The outer half of a folding drone arm links a hinge fitting to a motor housing, and the cable harness, 9.5 mm thick, runs inside it. Distances are from the drone's centre. The hinge fitting has a 30.2 mm socket from a shoulder at 460 mm to its mouth at 494 mm, with a vertical M4 bolt on a 6 mm sleeve at 485 mm. The arm is bonded into this socket with epoxy. The motor housing clamps a 30 mm round from 620 to 661 mm and has room for its end up to 663 mm; a 3.9 mm peg points down into it from above at 638 mm, to keep the motor upright. The rotor at 702 mm lifts with up to 117 N. Mass out here costs flying time, and spray wets everything. 2,400 a year are wanted.

Bending is worst at the bolt: 117 N × 217 mm = 25 N m. In a 30 × 1 mm tube, with the hole taken out of the top and bottom walls, the section modulus is 468 mm³ and the stress 54 MPa. 7075-T6 yields near 500 MPa, which leaves room for the stress peak at the hole's edge. Bending between socket and rotor comes to about 0.5 mm. The tube weighs some 52 g.

Stock tube needs only sawing to 202 mm, drilling, deburring, so that no edge cuts the harness, and anodising. From the shoulder to the end of the housing's seat it is 203 mm. A tube of that length would have no clearance at the end, and one sawn slightly long would keep the housing from closing. At 202 mm the tube ends at 662 mm, 1 mm short of the seat's end and still past the clamp's end at 661 mm.

A 6.1 mm hole runs through both walls 25 mm from the inner end, for the bolt's sleeve. A 4 mm hole for the peg goes through the top wall only, 178 mm from the inner end. Both are drilled in one jig, since the angle between them sets the motor upright.

The model, in FreeCAD:

```python
"""Outer tube. x runs outward from its inner end, which lies 460 mm from the drone's centre; z is up."""

import FreeCAD as App
import Part
from FreeCAD import Vector

ROTOR_R = 702
TUBE_D, TUBE_WALL = 30, 1
CRUSH_HOLE = 6.1
FOLD_R = 418
SOCKET_L = 34
OUTER_L = 76
OUTER_BOLT = 67
TUBE_END = -39
END_GAP = 1  # the tube stops this far short of TUBE_END, where the housing's seat ends
PEG_X = -64
PEG_HOLE = 4
OUTER_TUBE = (FOLD_R + OUTER_L - SOCKET_L, ROTOR_R + TUBE_END - END_GAP)


def rod(d, start, way, length):
    """A round boss from start along way."""
    return Part.makeCylinder(d / 2, length, start, way)


def bore(piece, d, start, way, length):
    return piece.cut(rod(d, start, way, length))


def tube(d, wall, length, holes=()):
    """Along x from 0, with cross holes (distance, diameter, way)."""
    piece = Part.makeCylinder(d / 2, length).cut(Part.makeCylinder(d / 2 - wall, length))
    # z to x, x to y: the seams lie at the side, clear of the holes
    turn = App.Placement(Vector(0, 0, 0), App.Rotation(Vector(1, 1, 1), 120))
    piece = piece.transformed(turn.toMatrix())
    for x, hole, way in holes:
        piece = bore(piece, hole, Vector(x, 0, 0) - way * d, way, 2 * d)
    return piece


OUTER_TUBE_HOLES = [(FOLD_R + OUTER_BOLT - OUTER_TUBE[0], CRUSH_HOLE, Vector(0, 0, 1))]
PEG_AT = ROTOR_R + PEG_X - OUTER_TUBE[0]

piece = tube(TUBE_D, TUBE_WALL, OUTER_TUBE[1] - OUTER_TUBE[0], OUTER_TUBE_HOLES)
piece = bore(piece, PEG_HOLE, Vector(PEG_AT, 0, 0), Vector(0, 0, 1), TUBE_D)

result = piece
Part.show(result)
```
